Between a robot's elbow and its wrist, 277 mm has to be bridged from shoulder to shoulder. Both neighbours are Ø82 outside and offer a Ø76.4 spigot, 30 mm long at the elbow and 24.5 mm at the wrist, to be joined with epoxy. Each spigot has a 3.98 mm hole for a 4 mm pin, 14 mm from its shoulder; the two pins must lie on one straight line, as they set the joints' axes parallel. Power and signal wires run through the middle. The elbow's gear can bend this link with up to 204 Nm, and the wrist's can twist it with 36 Nm. Every gram here loads the shoulder. It is visible, gets knocked, and 2,000 are built a year.

Bending stiffness for little mass means a thin tube at the full Ø82 that the neighbours allow. Drawn 6061 tube with a 3 mm wall weighs about 0.55 kg at this length and leaves the middle free for wires.

Both ends are bored to Ø76.5 for 32 mm, which gives the epoxy an even 0.05 mm and takes the longer spigot whole. The wall there is 2.75 mm. At 204 Nm it sees 204,000 × 41 / 538,000 = 16 MPa, and about three times that at the edge of a pin hole, still low for 6061-T6. On the shorter spigot, 36 Nm shears the bond with only 0.16 MPa.

The pin holes are reamed to 4.02 mm, 14 mm from each end and on one line, so the pins clock the joint while the epoxy sets. The outside is painted.

The model, in CadQuery:

```python
"""Forearm tube. Its two cross pins are filled and painted over."""

import cadquery as cq

FOREARM = 395
LEAD = 0.5  # lead-in of pilots and seats
EDGE = 0.3  # a broken edge
DOWEL_FIT = 0.02  # a pin's hole is reamed so much under in one piece, and over in the other

SMALL_R = 41
SMALL_BRANCH = 48  # barrel axis to branch face
LAP = 30
CROSS_PIN_D = 4
ELBOW_X = 70
FORE_L = FOREARM - ELBOW_X - SMALL_BRANCH
FORE_WALL = 3
FORE_SEAT = 38.25
FORE_PIN_Z = 14  # a cross pin clocks and keeps each bonded end


def tube_section(r, wall, seat, length):
    """A tube whose ends are bored for spigots, which are etched, primed and bonded with epoxy. Cross pins set the axes at both ends parallel."""
    return [
        (seat + LEAD, 0),
        (r - EDGE, 0),
        (r, EDGE),
        (r, length - EDGE),
        (r - EDGE, length),
        (seat + LEAD, length),
        (seat, length - LEAD),
        (seat, length - LAP - 2),
        (r - wall, length - LAP - 3),
        (r - wall, LAP + 3),
        (seat, LAP + 2),
        (seat, LEAD),
    ]


fore_holes = (
    cq.Workplane("YZ", origin=(-SMALL_R, 0, 0))
    .pushPoints([(0, FORE_PIN_Z), (0, FORE_L - FORE_PIN_Z)])
    .circle((CROSS_PIN_D + DOWEL_FIT) / 2)
    .extrude(FORE_WALL + 0.5)
)

tube = (
    cq.Workplane("XZ")
    .polyline(tube_section(SMALL_R, FORE_WALL, FORE_SEAT, FORE_L))
    .close()
    .revolve(360, (0, 0, 0), (0, 1, 0))
    .cut(fore_holes)
)

result = tube
```
